A small catch keeps a hand lever from being knocked open. It turns on a 3 mm pin in the lever and hooks a fixed post. The finger that lifts the lever's tip must free it, and it must snap in by itself as the lever shuts.

Datum: the pin's axis; "out" is toward the lever's tip; mm.
- Post: top 4 below; outer face 1.5 out, with a notch 2 deep, from 8.6 to 11.7 below.
- Lever: slot 8.4 wide, its roof 3 above. From 11.5 out, a recess 16.4 wide has its roof 4.2 above. The lever ends 26 out.
- Spring: 4.5 across, pushing down with about 10 N; its lower end is 8 out and 4 below.
- The arm's surface lies 12 below as far as 6 out, then 14.
- The hook holds 33 N.
- 900 a year; gloves, dirt and rain.

One flat profile can hold hook, spring seat and finger pad, so the catch is cut from 7075-T6 plate. It starts 16 mm wide, the width of the pad. The rest is thinned to 8 mm to run in the lever's slot.

The hook enters the notch by 1.2 mm, with 0.4 mm of play above its barb so that it engages freely. Below, its nose slopes at 35 degrees from the upright, and the post pushes it aside as the lever comes down.

The spring sits in a 1 mm deep seat and turns the hook inward until a heel behind the pivot meets the slot's roof. Pressing the pad turns the catch 11 degrees, until the pad lies in its recess. The barb, 9 mm below the pin, then moves 1.7 mm and clears the post by 0.5.

The pad is 1.6 mm thick and ends in a sloping lip about 4 mm beyond the lever's tip, where a glove finds it first.

The model, in CadQuery:

```python
"""Catch. Lies on its side, pivot at the origin: heel to the left, hook below, spring seat and finger pad to the right."""

import math
import cadquery as cq

EDGE, SMALL_EDGE = 0.5, 0.3  # small steps and gaps
KEEPER_X = (64.5, 69.5)
KEEPER_NOTCH_Z = (22.3, 25.4)
LEVER_TOP, LEVER_WEB = 40, 3
LEVER_TIP_X = 94
LEVER_W = 20
RECESS_DEPTH = 1.2
EYE_W = 8
CATCH_PIVOT, CATCH_PIN_D = (68, 34), 3
CATCH_BOSS_R, CATCH_HEEL, CATCH_TURN = 2.8, 4.5, 11
CATCH_BITE, CATCH_PLAY, CATCH_LEAD = 1.2, 0.4, 35  # the barb's depth, its play, and its lead-in from the upright
CATCH_LEG, CATCH_ROUND = 2.5, (1.6, 3.2)  # its inside corners: in the hook and the spring's seat, and at the pad
TRIGGER_W, TRIGGER_T, TRIGGER_X, TRIGGER_LIP = 16, 1.6, 14.5, 3
SPRING_AT = (8, -4)
SPRING_SEAT = 1
SPRING_D = 4.5
WEB_Z = LEVER_TOP - LEVER_WEB
SIDES = (1, -1)


def turned(x, y, degrees):
    """The point x, y turned about the origin."""
    a = math.radians(degrees)
    return x * math.cos(a) - y * math.sin(a), x * math.sin(a) + y * math.cos(a)


def corners_at(body, *points):
    """The body's upright edges that lie nearest to the points."""
    uprights = body.edges("|Z")
    return body.newObject([uprights.edges(cq.selectors.NearestToPointSelector((*p, 0))).val() for p in points])


(px, pz), (sx, sz), (hook_round, inside_round) = CATCH_PIVOT, SPRING_AT, CATCH_ROUND
web, face, seat = WEB_Z - pz, KEEPER_X[1] - px, SPRING_D / 2 + EDGE
tip, throat, barb, sole = face - CATCH_BITE, face + CATCH_PLAY + hook_round, KEEPER_NOTCH_Z[1] - CATCH_PLAY - pz, KEEPER_NOTCH_Z[0] + SMALL_EDGE - pz
toe = tip + (barb - EDGE - sole) * math.tan(math.radians(CATCH_LEAD))
top, end = web + RECESS_DEPTH, LEVER_TIP_X - px + EDGE
under = top - TRIGGER_T
pad = [turned(x, y, -CATCH_TURN) for x, y in (  # laid out as it lies when pressed
    (TRIGGER_X + TRIGGER_T, under), (end, under), (end + TRIGGER_LIP, under + TRIGGER_LIP), (end + TRIGGER_LIP - TRIGGER_T / 2, under + TRIGGER_LIP + TRIGGER_T / 2), (end, top), (TRIGGER_X, top))]

catch = (
    cq.Workplane("XY")
    .polyline([
        (-CATCH_HEEL, web), (-CATCH_HEEL, 0), (-CATCH_BOSS_R / 2, -CATCH_BOSS_R), (throat, -CATCH_BOSS_R), (throat, barb), (tip, barb), (tip, barb - EDGE), (toe, sole),
        (throat + CATCH_LEG / 2, sole), (sx + seat, sz - CATCH_LEG), *pad, (sx + seat, sz + SPRING_SEAT), (sx - seat, sz + SPRING_SEAT),
        (CATCH_BOSS_R - EDGE, web - 2 * EDGE), (0, CATCH_BOSS_R), (-CATCH_HEEL / 2, web)])
    .close()
    .extrude(TRIGGER_W / 2, both=True)
)
catch = corners_at(catch, (throat, -CATCH_BOSS_R), (throat, barb), (sx + seat, sz + SPRING_SEAT), (sx - seat, sz + SPRING_SEAT)).fillet(hook_round)
catch = corners_at(catch, pad[0], pad[4]).fillet(inside_round)
for s in SIDES:
    catch = catch.cut(
        cq.Workplane("XY", origin=(0, 0, s * (EYE_W + TRIGGER_W) / 2)).box(2 * TRIGGER_X, 2 * TRIGGER_X, TRIGGER_W))
catch = catch.cut(cq.Workplane("ZX", origin=(sx, sz, 0)).circle((SPRING_D + EDGE) / 2).extrude(LEVER_W))
catch = catch.cut(cq.Workplane("XY").circle(CATCH_PIN_D / 2).extrude(EYE_W, both=True))

result = catch
```
